- Outboard side of the welded box beam that carries one track of a crawler chassis.
- Datum: the wall's rear lower corner, x forward, z up.
- The beam's end plate closes it at x = 0, and the beam ends at x = 1,978. Strips carry the wall along z = 0; the roof's edge lies on it at z = 223.
- Inside, a grease valve with a 22 mm hexagon points at the wall from x 885, z 133. Its tip ends 39 mm short. A mechanic must reach it with a grease gun and a socket.
- A cover of 240 × 110 mm closes that access, held by two M10 bolts at z 112, 198 mm apart about x 885.
- Shear in the beam: up to 46 kN, when the track stands on a ridge.
- Mud and stones. 200 a year.

This is a long flat plate with one opening, so it is laser-cut from 10 mm S355, 1,978 × 223 mm. Only the cover's two M10 holes need another step; they are drilled and tapped in the wall itself, which saves loose nuts inside a closed beam.

The opening is a slot of 130 × 70 mm with round ends, centred at x 885, z 122. It leaves 24 mm above the valve's axis and 46 mm below, enough for a socket on the hexagon. Its full-radius ends leave no sharp corner, and the cover overlaps it on all sides.

The slot is the weakest section, with 153 mm of height left. If this wall took all the shear alone, it would see 46,000 / (153 × 10) = 30 MPa.

The part in OpenSCAD (millimetres):

```openscad
// Outer wall, drawn flat: x runs forward from the sprocket's axis, y up from the floor, and z through the plate.
//
// The brief's datum, the rear lower corner, lies at x 347, y 218; the brief's z is y here.

$fn = 96;

IDLER_Z = 330;
// pin line to rail, and to shoe
RAIL = 40;
FOOT = 32;
SHOE_T = 8;
GROUSER_H = 18;
PIN_LINE_Z = FOOT + SHOE_T + GROUSER_H;
ROLLER_TREAD_D = 130;
ROLLER_Z = PIN_LINE_Z + RAIL + ROLLER_TREAD_D / 2;
COLLAR_TOP = 35;
SPRING_L = 570;
SEAT_T = 20;
BULKHEAD_X = 515;
BULKHEAD_T = 30;
THICK_PLATE = 25;
SPRING_X = BULKHEAD_X + BULKHEAD_T + SEAT_T;
GUIDE_X = SPRING_X + SPRING_L;
CYLINDER_X = GUIDE_X + THICK_PLATE;
VALVE_Z = 72;
PLATE = 10;
BEAM_X0 = 347;
BEAM_X1 = 2325;
WALL_TOP = 441;
STRIP_Z = ROLLER_Z + COLLAR_TOP;
STRIP_T = 20;
WALL_Z = STRIP_Z + STRIP_T;
ACCESS_X = CYLINDER_X + VALVE_Z;
ACCESS_Z = 340;
ACCESS_L = 130;
ACCESS_H = 70;
ACCESS_BOLTS = 198;

module wall_outline() {
    translate([BEAM_X0, WALL_Z])
        square([BEAM_X1 - BEAM_X0, WALL_TOP - WALL_Z]);
}

module slot(length, height) {
    hull()
        for (way = [-1, 1])
            translate([way * (length - height) / 2, 0])
                circle(d = height);
}

ACCESS_HOLES = [for (way = [-1, 1]) [ACCESS_X + way * ACCESS_BOLTS / 2, IDLER_Z]];

linear_extrude(height = PLATE)
    difference() {
        wall_outline();
        translate([ACCESS_X, ACCESS_Z])  // the grease gun's way to the valve
            slot(ACCESS_L, ACCESS_H);
        for (hole = ACCESS_HOLES)
            translate(hole)
                circle(d = 10);
    }
```
